The floor of a robot's head carries the head on its neck servo and the controller above.

Datum: neck axis, which is the servo's output; y rearward.
- Inside of the head: 89 wide, 65 deep, centred. Its side walls, 2.5 thick, have slots 12.2 x 2.7 at y ±19.
- Servo, output down, ears resting on the floor: case 40 x 20 with its middle at x -10; ear holes at x 14.75 and -34.75, y ±5, for M3. A rib 1.4 wide and 54.5 long runs under the ears.
- Controller posts, M3: (-36, -21), (36, -7.5), (-36, 28), (0, 28), (36, 28).
- Fifteen wires come up from the torso, ahead of the servo. The largest plug is 10.2 x 3.8. The head turns 60° each way.
- Load: a 10 N push, 51 above the floor.
- 1,000 a year.

Floor, servo mount and controller base can be one flat plate, so it is laser-cut from 2.5 mm MDF with every hole in place.

The plate fills the head, 89 x 65 mm, and braces all four walls. Tabs 12 mm wide reach through the sides and end flush with them.

The servo drops in from above through a window of 40.6 x 20.6 mm, set 10 mm off centre so that its output lies on the neck axis. A slot 2 mm wide takes the rib, and the ears sit flat.

The push gives 0.51 N m at the floor. Taken by the screw rows alone, 10 mm apart, that is at most 26 N per screw. The sheet round these four screws is the hardest-worked place and needs a test.

The wires share one opening, 18 x 12 mm with rounded corners, at (-13, -24). It lies 27 mm from the neck axis, so the leads need about 27 mm of slack for a turn of 60°.

The part in FreeCAD (millimetres):

```python
"""Head floor. About the neck axis"""

import FreeCAD as App
import Part
from FreeCAD import Vector

T = 2.5  # MDF sheet
SEAT = 0.3  # on each side of the servo's case and rib
LEAD_IN = 0.4  # at the corners of a tab
M3_HOLE = 3.2
TAB = 12
SERVO_L, SERVO_W = 40, 20
SERVO_AXIS = 10  # output from the nearer end of the case
SERVO_MID = SERVO_AXIS - SERVO_L / 2
FLANGE_L = 54.5
FLANGE_PITCH = 49.5
FLANGE_ACROSS = 10
FLANGE_HOLES = [(SERVO_MID + a * FLANGE_PITCH / 2, b * FLANGE_ACROSS / 2) for a in (1, -1) for b in (1, -1)]
RIB_W = 1.4
HEAD_W = 94
HEAD_D = 70
FACE_Y = -3.75
NECK_Y = FACE_Y + HEAD_D / 2
INNER_W, INNER_D = HEAD_W - 2 * T, HEAD_D - 2 * T
FLOOR_TABS = 38
FLOOR_SLOT, FLOOR_SLOT_AT = (18, 12), (-13, -24)  # for the leads from the torso
BOARD_W = 80
BOARD_D = 57
BOARD_Y = NECK_Y + INNER_D / 2 - 0.5 - BOARD_D / 2
HOLE_X, HOLE_Y = BOARD_W / 2 - 4, BOARD_D / 2 - 4
BOARD_HOLES = [(-HOLE_X, -HOLE_Y), (HOLE_X, -11), (-HOLE_X, HOLE_Y), (0, HOLE_Y), (HOLE_X, HOLE_Y)]


def plate(width, height, x=0, y=0):
    """Sheet-thick rectangle centred on x, y."""
    return Part.makeBox(width, height, T, Vector(x - width / 2, y - height / 2, 0))


def upright_edges(shape):
    return [e for e in shape.Edges if e.BoundBox.ZLength > T / 2]


def tongue(width, height):
    """Where it stands out of a plate, it is a tab with a lead-in."""
    tab = plate(width, height)
    return tab.makeChamfer(LEAD_IN, upright_edges(tab))


tabs = [tongue(HEAD_W, TAB).translated(Vector(0, y, 0)) for y in (-FLOOR_TABS / 2, FLOOR_TABS / 2)]
floor = plate(INNER_W, INNER_D).multiFuse(tabs).removeSplitter()

# window for the servo's case and its ribs
cuts = [
    plate(SERVO_L + 2 * SEAT, SERVO_W + 2 * SEAT, SERVO_MID),
    plate(FLANGE_L + 2 * SEAT, RIB_W + 2 * SEAT, SERVO_MID),
]
for x, y in FLANGE_HOLES + [(x, y + BOARD_Y - NECK_Y) for x, y in BOARD_HOLES]:
    cuts.append(Part.makeCylinder(M3_HOLE / 2, T, Vector(x, y, 0)))
slot = plate(*FLOOR_SLOT, *FLOOR_SLOT_AT)
cuts.append(slot.makeFillet(2, upright_edges(slot)))

for c in cuts:
    floor = floor.cut(c)

result = floor.removeSplitter()
Part.show(result)
```
